- Job: the pivot for a door latch lever, which turns 60° on it. The same part joins lever to base and lever to handle bar.
- Datum: the face it screws down on. Behind it is an M8 x 1 thread, either right through an 11 mm brass base lying flat on the door, or 12 mm deep in a steel bar.
- On that face lie an acetal washer (12 x 18 x 1.5 mm) and a steel lever, 5.5 mm thick with a 12 mm bore. The lever must turn freely with the screw tight.
- In the base, a set screw presses on the thread 5.5 mm below the face.
- Worst load, one latch taking a 150 N tug: the bar pulls the lever outward 72 mm from the axis, and the catch holds its nose back with 220 N, 23 mm beyond the axis.
- Room beyond the lever: 18 mm round the axis, 12.5 mm deep.
- Touched by hands, wiped with isopropanol.
- 1,600 a year.

The lever has to stay free on a tight screw, so a shoulder takes the clamping. It is 7.15 mm long against 7.0 mm of washer and lever, which leaves 0.15 mm end play. At 11.9 mm diameter it runs in the 12 mm bore.

The 16 mm head overlaps the bore by 2 mm all round. Under the tug the lever rocks on the washer's far edge, and the head's rim takes about 900 N: (150 x 81 + 220 x 14) / 17. The weakest section is the 6.4 mm thread relief, at about 310 MPa (900 x 8 / 25.7 + 900 / 32). Annealed 304 would yield there, so the screw is 17-4PH, which also stands the wipes.

The relief lets the threading tool run out, so the shoulder seats flat. The thread ends at 10.5 mm, since past 11 mm it would push against the door.

It is turned from bar, and the 5 mm hex socket is broached over a drilled hole with 1 mm of chip room. The head's edge is rounded 2 mm for hands.

CAD program (FreeCAD, mm):

```python
"""Pivot screw. Its shoulder seats at z = 0, so that the lever stays free when it is tight."""

import math

import FreeCAD as App
import Part
from FreeCAD import Vector

LEVER_T = 5.5
PIVOT_D = 11.9
PIVOT_M = 8
WASHER_T = 1.5
END_PLAY = 0.15
HEAD_D, HEAD_T, HEAD_R, SOCKET, SOCKET_DEPTH = 16, 3, 2, 5, 4
SHOULDER, THREAD_L, RELIEF_D, RELIEF_L = LEVER_T + WASHER_T + END_PLAY, 10.5, 6.4, 2
THREAD_LEAD = (PIVOT_M - RELIEF_D) / 2
TOP = SHOULDER + HEAD_T


def polyline(*points):
    return Part.makePolygon([Vector(x, 0, z) for x, z in points]).Edges


def arc(*points):
    return Part.Arc(*[Vector(x, 0, z) for x, z in points]).toShape()


# round-bottomed thread relief
relief_r = RELIEF_L / 2
relief_x = RELIEF_D / 2 + relief_r
relief_h = math.sqrt(relief_r**2 - (relief_x - PIVOT_M / 2)**2)
relief_low = (PIVOT_M / 2, -relief_r - relief_h)
relief_high = (PIVOT_M / 2, -relief_r + relief_h)
relief = arc(relief_low, (RELIEF_D / 2, -relief_r), relief_high)

head_low = (HEAD_D / 2, TOP - HEAD_R)
head_high = (HEAD_D / 2 - HEAD_R, TOP)
bulge = HEAD_R * (1 - math.sqrt(0.5))
head_round = arc(head_low, (HEAD_D / 2 - bulge, TOP - bulge), head_high)

section = Part.Face(Part.Wire(
    polyline((0, -THREAD_L), (RELIEF_D / 2, -THREAD_L), (PIVOT_M / 2, THREAD_LEAD - THREAD_L), relief_low)
    + [relief]
    + polyline(relief_high, (PIVOT_M / 2, 0), (PIVOT_D / 2, 0), (PIVOT_D / 2, SHOULDER), (HEAD_D / 2, SHOULDER),
               head_low)
    + [head_round]
    + polyline(head_high, (0, TOP), (0, -THREAD_L))))
screw = section.revolve(Vector(0, 0, 0), Vector(0, 0, 1), 360)

socket_r = SOCKET / 2 / math.cos(math.pi / 6)
corners = [Vector(socket_r * math.cos(i * math.pi / 3), socket_r * math.sin(i * math.pi / 3), TOP) for i in range(6)]
socket = Part.Face(Part.makePolygon(corners + corners[:1])).extrude(Vector(0, 0, -SOCKET_DEPTH))
screw = screw.cut(socket)
screw = screw.cut(Part.makeCylinder(SOCKET / 2, SOCKET_DEPTH + 1, Vector(0, 0, TOP), Vector(0, 0, -1)))  # chip room

result = screw.removeSplitter()
Part.show(result)
```
